Base board for the tufted seat of a 1:12 armchair. Datum: x forward from the rear legs' front faces, y from the chair's centre line.

It lies on a frame of rails whose outer edges are at y ±25 and x 40.5, and whose opening runs from x 3.5 to 32.5 and y −17 to 17. Cloth 0.5 mm thick wraps every edge and is hemmed underneath. Two arm supports rise from the side rails with their inner faces at y ±22. Their rear edges are at x 33 at rail level and x 27 at 8 mm above it.

Five stitches pull the cushion down, at (22, 0), (13.5, ±10.5) and (30.5, ±10.5). The cushion should show a crisp upright edge. A finger presses with 5 N. We need 600 a year.

The outline comes from the arm supports. Behind them the board is 48 mm wide, so the covered seat nearly reaches the chair's outside. From x 25 to 30 it narrows to 42.9 mm, which with cloth on both edges passes the 44 mm between the supports. The corners of this waist have a 5 mm radius, so the cloth follows them without a sharp fold.

The board runs from x 0.6 to 39.6, leaving room for cloth at both ends.

I use 3 mm birch plywood, laser cut. Over the 29 mm opening, 5 N gives about 36 N mm and well under 1 MPa, so strength would allow less. The thickness is there to hold the cloth upright at the edge. Each stitch has a 1 mm hole for needle and thread.

CAD program (CadQuery, mm):

```python
"""Seat board."""

import cadquery as cq

WIDTH = 50
SIDE_T = 3
INSIDE = WIDTH - 2 * SIDE_T
GLUE = 0.05  # gap between the cloth and each arm support
CLOTH = 0.5
BOARD_T = 3
TUFT_HOLE = 1
FORMER_W = INSIDE - 2 * (CLOTH + GLUE)
BOARD_X = 0.6
BOARD_L = 39
BOARD_W = 48
WAIST_X = 25
WAIST_L = 5
DIMPLE_X = 22
DIMPLE_DX = 8.5
DIMPLE_DY = 10.5
SEAT_TUFTS = [(DIMPLE_X, 0), *((DIMPLE_X + i * DIMPLE_DX, j * DIMPLE_DY) for i in (-1, 1) for j in (-1, 1))]


def board_outline():
    """Narrower in front, to pass between the arm supports."""
    half = [(BOARD_X, BOARD_W / 2), (WAIST_X, BOARD_W / 2), (WAIST_X + WAIST_L, FORMER_W / 2), (BOARD_X + BOARD_L, FORMER_W / 2)]
    points = [(x, -y) for x, y in half] + half[::-1]
    return (
        cq.Sketch()
        .polygon([*points, points[0]])
        .vertices("(not <X) and (not >X)")
        .fillet(WAIST_L)
        .reset()
    )


# Birch plywood with a hole under each dimple
board = (
    cq.Workplane("XY")
    .placeSketch(board_outline())
    .extrude(BOARD_T)
    .faces(">Z")
    .workplane(origin=(0, 0, 0))
    .pushPoints(SEAT_TUFTS)
    .hole(TUFT_HOLE)
)

result = board
```
